A robot's forearm has an opening at the elbow through which the fitter reaches a drive board, and this cover closes it. The opening is 72 mm across in a flat seat. Its lip is 2 mm thick, undercut by 3.8 mm behind, and has a 4 mm wide notch on the side toward the wrist. The seat leans 13° from square to the elbow axis, and the cover has to carry on the forearm's rounded outer skin, about 86 mm wide, without a step. The 51 mm round board and its plugs stand up to 12 mm out of the seat, and cables pass under the opening's edge toward the wrist. Opposite the wrist the motor's brake stands about 7 mm inside the edge, and the motor leads run about 5 mm inside it at one side. It must hold against knocks, yet come off and go back by hand with a flat tool. It carries no other load. Indoors; 200 a year.

The cap is a free-form dome with undercut snaps, needed 200 times a year. Sintered PA12 makes both in one piece without a mould, and it is tough enough for fingers that flex.

The dome has a 2 mm wall. A rim 71.5 mm across and 1.2 mm thick reaches 4.4 mm into the opening. Four parts of it, each 18° wide, are slit free and carry barbs that overlap the lip by 0.5 mm. A gutter outside the rim lets each finger bend over about 7.5 mm, from its root to the barb. The strain is then 1.5 × 1.2 × 0.5 / 7.5² = 1.6%. The barbs' backs slope at about 45°, so they let go when the cap is prised off.

A key in the lip's notch allows only one position. The rim is cut back to a depth of 1.5 mm over 70° on two sides, for the cables toward the wrist and for the motor opposite. The motor leads pass where the rim has its full depth, and clear it by about 3.5 mm. A slot 6 mm wide at the edge takes the flat tool.

CAD program (FreeCAD, mm):

```python
"""Elbow cap."""

import math
import FreeCAD as App
import Part
from FreeCAD import Vector

J5_FROM_ELBOW = 195
J4_ASIDE = 9
BAND_PLAY = 0.2
LEAD_IN = 0.4
AIR = 0.5  # between neighbours that must not touch

# the joint modules at the barrel and at the neck
PITCH_SKIN_R, PITCH_BAND_WIDTH = 43, 17
ROLL_SKIN_R, ROLL_BAND_WIDTH = 35.5, 16

CAP_WALL = 2
SKIN_SECTIONS, SKIN_POINTS = 54, 24
CAP_LEAN, CAP_DISTANCE, CAP_R = 13, 41, 36  # lean of the cap's plane, its distance from the origin, radius of the opening
FINGERS = (45, 135, 225, 315)  # of the cap, clear of the drive board by more than they spring
# The link is a hollow elbow. Its barrel lies on the Y axis and opens toward +Y; its neck ends on the Z axis.
# rows steer the skin as the control polygon of a spline, from the barrel to the neck:
# y, z on the inside of the bend; y, z on its outside; half width; fullness and egg shape in per cent.
ROWS = (
    (-5, 43, -12, -43, 43, 0, 0), (-12, 43, -33, -43, 43, 1, -1), (-18, 43, -58, -41, 43, 5, -1), (-22, 43, -71, -9, 43, 7, -1),
    (-18, 45, -62, 24, 38, 5, -1), (-7, 58, -46, 58, 31, 2, 0), (8, 93, -38, 93, 29, 0, 0), (27, 129, -34, 129, 32, 0, 0),
    (39, 158, -35, 158, 35.5, 0, 0), (36, 176, -35.5, 176, 35.5, 0, 0))
CAP_CATCH = 2
RIM_PLAY, RIM_WALL, RIM_ROOT, RIM_DEPTH, KEY_WIDTH = 0.25, 1.2, 5, 1.5, 4
SKIRT_DEPTH, RIM_GAP, BARB, BARB_ARC, SLIT_ARC, PRY_WIDTH, PRY_HEIGHT = 4.4, 70, 0.5, 18, 2, 6, 0.8

ORIGIN, Z_AXIS = Vector(0, 0, 0), Vector(0, 0, 1)


def revolved(corners, start, arc=360):
    """An outline of (r, z) corners, revolved about Z from the angle start."""
    points = [Vector(r, 0, z) for r, z in corners]
    face = Part.Face(Part.makePolygon(points + points[:1]))
    return face.rotated(ORIGIN, Z_AXIS, start).revolve(ORIGIN, Z_AXIS, arc)


def ring(inner, outer, z0, z1):
    return [(inner, z0), (outer, z0), (outer, z1), (inner, z1)]


def cap_seat():
    """The middle of the opening under the cap; Z points out of the link, Y toward the neck."""
    return App.Placement(Vector(0, -CAP_DISTANCE / math.cos(math.radians(CAP_LEAN)), 0),
                         App.Rotation(Vector(1, 0, 0), 90 + CAP_LEAN))


def inward(before, at, after, depth):
    """A corner of a polygon, moved so far to the left of its two sides."""
    before, at, after = (Vector(p[0], p[1], 0) for p in (before, at, after))
    one, two = (at - before).normalize(), (after - at).normalize()
    way = (one + two).normalize()
    moved = at + Vector(-way.y, way.x, 0) * (depth / way.dot(one) ** 0.5)
    return moved.x, moved.y


def skin_rows(depth):
    """All rows of the skin, or of the room so deep under it; a room runs a little past both ends."""
    y, r = J4_ASIDE - PITCH_BAND_WIDTH / 2 - BAND_PLAY, PITCH_SKIN_R
    z, s = J5_FROM_ELBOW - ROLL_BAND_WIDTH / 2 - BAND_PLAY, ROLL_SKIN_R
    rows = [(y, r, y, -r, r, 0, 0), *ROWS, (s, z, -s, z, s, 0, 0)]
    if not depth:
        return rows
    y, r, z, s = y + AIR, r - depth, z + AIR, s - depth
    middle = lambda row: ((row[0] + row[2]) / 2, (row[1] + row[3]) / 2)
    inner = [(*inward(a[:2], b[:2], c[:2], depth), *inward(a[2:4], b[2:4], c[2:4], -depth),
              b[4] - depth * math.hypot(1, (c[4] - a[4]) / math.dist(middle(a), middle(c))), *b[5:])
             for a, b, c in zip(rows, rows[1:], rows[2:])]
    return [(y, r, y, -r, r, 0, 0), *inner, (s, z, -s, z, s, 0, 0)]


def skin_section(rows, u):
    """Half the section at u, from 0 at the barrel's band to 1 at the neck's, on the cubic B-spline of the rows."""
    spans = len(rows) - 3
    knots = [0, 0, 0, *range(spans + 1), spans, spans, spans]
    k = min(int(u * spans), spans - 1)
    near = rows[k:k + 4]
    for level in (1, 2, 3):
        shares = [(u * spans - knots[k + j]) / (knots[k + j + 4 - level] - knots[k + j]) for j in range(level, 4)]
        near = [[a + (b - a) * t for a, b in zip(p, q)] for p, q, t in zip(near, near[1:], shares)]
    y0, z0, y1, z1, half, full, egg = near[0]
    points = []
    for j in range(SKIN_POINTS + 1):
        c, s = math.cos(math.pi * j / SKIN_POINTS), math.sin(math.pi * j / SKIN_POINTS)
        across = (1 - c * (1 + full / 100 * s * s)) / 2
        points.append(Vector(half * s * (1 + full / 100 * c * c + egg / 100 * c), y0 + (y1 - y0) * across, z0 + (z1 - z0) * across))
    return points


def skin(depth=0):
    """The link's outer body, or the room that lies so deep inside it: one half lofted through its sections, and mirrored at the parting."""
    rows = skin_rows(depth)
    sections = [skin_section(rows, k / SKIN_SECTIONS) for k in range(SKIN_SECTIONS + 1)]
    surface = Part.BSplineSurface()
    surface.approximate(Points=sections, DegMin=3, DegMax=5, Continuity=2, Tolerance=0.03, ParamType="ChordLength")
    half = surface.toShape()
    sides = [half, half.mirror(ORIGIN, Vector(1, 0, 0))]
    rims = [edge for side in sides for edge in side.Edges if abs(edge.CenterOfMass.x) > 1]
    mouths = [Part.Face(Part.Wire(edges)) for edges in Part.sortEdges(rims)]
    shell = Part.makeCompound(sides + mouths)
    shell.sewShape()
    return Part.makeSolid(shell.Shells[0])


to_seat, r, reach = cap_seat().inverse().toMatrix(), CAP_R - RIM_PLAY, RIM_PLAY + BARB
outside = skin().transformed(to_seat)
inside = skin(CAP_WALL).transformed(to_seat)

# the skin above the seat, with a disc below it for the skirt
part = outside.common(Part.makeBox(200, 200, 100, Vector(-100, -100, 0)))
part = part.fuse(Part.makeCylinder(r + AIR, SKIRT_DEPTH, Vector(0, 0, -SKIRT_DEPTH)))

# hollow within the rim, and a gutter round it that lets it spring
seam = FINGERS[0] - BARB_ARC / 2 - SLIT_ARC / 2  # in a slit, so that no face is split there
hollow = revolved(ring(0, r - RIM_WALL, -SKIRT_DEPTH, 30), seam)
gutter = revolved([(r - LEAD_IN, -SKIRT_DEPTH), (2 * r, -SKIRT_DEPTH), (2 * r, RIM_ROOT), (r, RIM_ROOT),
                   (r, -SKIRT_DEPTH + LEAD_IN)], seam)
for room in (hollow, gutter):
    part = part.cut(inside.common(room))

# a slit on each side of each barb, up to the rim's root
for middle in FINGERS:
    for angle in (middle - BARB_ARC / 2 - SLIT_ARC, middle + BARB_ARC / 2):
        slit = revolved(ring(r - RIM_WALL - AIR, r + AIR, -SKIRT_DEPTH, RIM_ROOT), angle, SLIT_ARC)
        part = part.cut(inside.common(slit))
for angle in (90, 270):
    part = part.cut(revolved(ring(r - 3, r + 1, -SKIRT_DEPTH, -RIM_DEPTH), angle - RIM_GAP / 2, RIM_GAP))

# a barb goes in at 35 degrees, and lies against the ledge at 45: the four fingers take some 60 N, and let go when the cap is prised
crest = -CAP_CATCH - BARB
barb = [(r - LEAD_IN, crest + reach + LEAD_IN), (r + reach, crest), (r + reach, crest - 0.2), (r - LEAD_IN, -SKIRT_DEPTH)]
for angle in FINGERS:
    part = part.fuse(revolved(barb, angle - BARB_ARC / 2, BARB_ARC))

# the key, turned so that its seam is buried in the rim
key = Part.makeCylinder(KEY_WIDTH / 2 - RIM_PLAY, 2 * RIM_DEPTH, Vector(0, r, -RIM_DEPTH))
part = part.fuse(key.rotated(Vector(0, r, 0), Z_AXIS, -20)).removeSplitter()

part = part.cut(Part.makeBox(8, PRY_WIDTH, 2 * PRY_HEIGHT, Vector(PITCH_SKIN_R - 4, -PRY_WIDTH / 2, -PRY_HEIGHT)))

result = part
Part.show(result)
```
